Wanted: the main body of a drone's camera head, which tilts from level to straight down (mm from the pivot axis at the head's middle; x to the aircraft's left). A face plate closes it 11 ahead of the pivot and a side plate at x 6.4; its right-hand bearing is a 3.2 wide seat from x -9.7 to -11.8, in a cheek that stands at x -9.7. A wall stands 9.8 behind the pivot, and through it a fixed stop, x -3.6 to -1.2, reaches in to 8 from the axis and fills the angles from 7° to 23° above the rear horizontal; the head must meet it at both ends of travel with up to 11 mN m from its drive. A 6 wide ribbon leaves rearward at x 2.6. The yearly need is 200,000.

One cup can be bearing, stop and shell together if it is drawn along the pivot, so I mould it that way in ABS, which glues well to its two cover plates. Walls are 1.1 mm.

Behind the pivot the body is round, 9.3 mm in radius, and passes the rear wall with 0.5 mm to spare at every angle. In front it is square, to give the camera room.

A 3 mm trunnion stands on the closed side and runs with 0.2 mm of play. A 5.4 mm boss round it reaches x -9.5 and faces the cheek.

A slot from 83° below the rear horizontal to 23° above it lets the ribbon out. Its ends are also the stops: the upper one meets the lug at level, the lower one after 90°. At about 8.6 mm from the axis, 11 mN m is 1.3 N, little for a 1.1 mm wall.

The slot's ends and the bevelled front mouth lean for the mould's shut-off, and inside corners are rounded 1.1 mm.

CAD program (build123d, mm):

```python
"""Camera housing."""

import functools
import math
from build123d import *

SMALL_WALL = 1.1  # the housing's walls
DRAFT, SHUT_OFF = 0.7, 3  # degrees, on walls and where a mould's halves meet in a window
GAP = 0.1  # margin in picking the inside edges to round
TILT_RANGE = 90
HEAD_X, HEAD_R, HEAD_FLAT_X, HEAD_BEVEL, HEAD_FRONT = 8.6, 9.3, 6.4, 2, 11
HUB_BOSS_D, HUB_BOSS_X = 5.4, 9.5
TRUNNION_D = 3
TRUNNION_X = 11.7
HEAD_CORNER_R, HEAD_LAND = 1.1, 0.6  # the housing's inside corners, and the least that its bevelled mouth leaves for the bezel
STOP_X = -2.4
STOP_W = 2.4
STOP_LOW = 7
STOP_HIGH = 23


def tan(degrees):
    return math.tan(math.radians(degrees))


def turned(profile):
    """A solid of revolution about z through (radius, z) points."""
    with BuildPart() as part:
        with BuildSketch(Plane.XZ):
            with BuildLine():
                Polyline(*profile, close=True)
            make_face()
        revolve(axis=Axis.Z)
    return part.part


def head_profile(radius, front):
    """The head from the side: square in front, round about the pivot behind."""
    with BuildSketch() as profile:
        with BuildLine():
            Polyline((0, radius), (-front, radius), (-front, -radius), (0, -radius))
            ThreePointArc((0, -radius), (radius, 0), (0, radius))
        make_face()
    return profile.sketch


def head_body(stations):
    with BuildPart() as part:
        for x, radius, front in stations:
            with BuildSketch(Plane.YZ.offset(x)):
                add(head_profile(radius, front))
        loft(ruled=True)
    return part.part


def housing_room():
    """The housing's inside, on through its open front. The mouth's bevel leads the bezel in, and widens toward the open side by the shut-off angle."""
    lean, front = 2 * HEAD_FLAT_X * tan(DRAFT), HEAD_FRONT + 3
    knee, floor = 0.4 * SMALL_WALL - HEAD_FLAT_X, SMALL_WALL - HEAD_X
    with BuildPart() as room:
        add(head_body([(HEAD_FLAT_X, HEAD_R - SMALL_WALL, front), (knee, HEAD_R - lean - SMALL_WALL, front), (floor, HEAD_R - HEAD_BEVEL - SMALL_WALL / 2, front)]))
        fillet([e for e in room.edges() if e.bounding_box().max.X < knee + GAP and e.center().Y > GAP - front], HEAD_CORNER_R)
        for x in (HEAD_FLAT_X, knee + 0.25):
            half = HEAD_R - HEAD_LAND - (HEAD_FLAT_X - x) * tan(SHUT_OFF)
            top = [(1.3 - HEAD_FRONT, half - 1), (0.3 - HEAD_FRONT, half), (-front, half)]
            with BuildSketch(Plane.YZ.offset(x)):
                Polygon(*top, *[(y, -z) for y, z in top[::-1]], align=None)
        loft(ruled=True)
    return room.part


def ribbon_slot():
    """Passes the ribbon, and its ends meet the stop lug. Open toward the side plate."""
    with BuildPart() as part:
        for x, more in ((STOP_X - STOP_W / 2 - 0.5, 0), (HEAD_FLAT_X, 3.5)):
            with BuildSketch(Plane.YZ.offset(x)):
                add(fan(HEAD_R + 0.2 + more / 5, STOP_LOW - TILT_RANGE - more, STOP_HIGH + more))
        loft()
    return part.part


def trunnion(side):
    pin, boss = TRUNNION_D / 2, HUB_BOSS_D / 2
    return Rot(0, 90 * side, 0) * turned([(0, HEAD_X - 0.1), (boss, HEAD_X - 0.1), (boss, HUB_BOSS_X - 0.2), (boss - 0.2, HUB_BOSS_X), (pin, HUB_BOSS_X),
                                          (pin, TRUNNION_X - 0.3), (pin - 0.3, TRUNNION_X), (0, TRUNNION_X)])


def fan(radius, start, end):
    with BuildSketch() as sector:
        with BuildLine():
            arc = CenterArc((0, 0), radius, start, end - start)
            Polyline(arc @ 1, (0, 0), arc @ 0)
        make_face()
    return sector.sketch


@functools.cache
def make_camera_housing():
    lean = 2 * HEAD_FLAT_X * tan(DRAFT)
    with BuildPart() as housing:
        add(head_body([(HEAD_FLAT_X, HEAD_R, HEAD_FRONT), (-HEAD_FLAT_X, HEAD_R - lean, HEAD_FRONT - lean), (-HEAD_X, HEAD_R - HEAD_BEVEL, HEAD_FRONT - lean)]))
        add(housing_room(), mode=Mode.SUBTRACT)
        add(trunnion(-1))
        add(ribbon_slot(), mode=Mode.SUBTRACT)
    return housing.part


result = make_camera_housing()
```
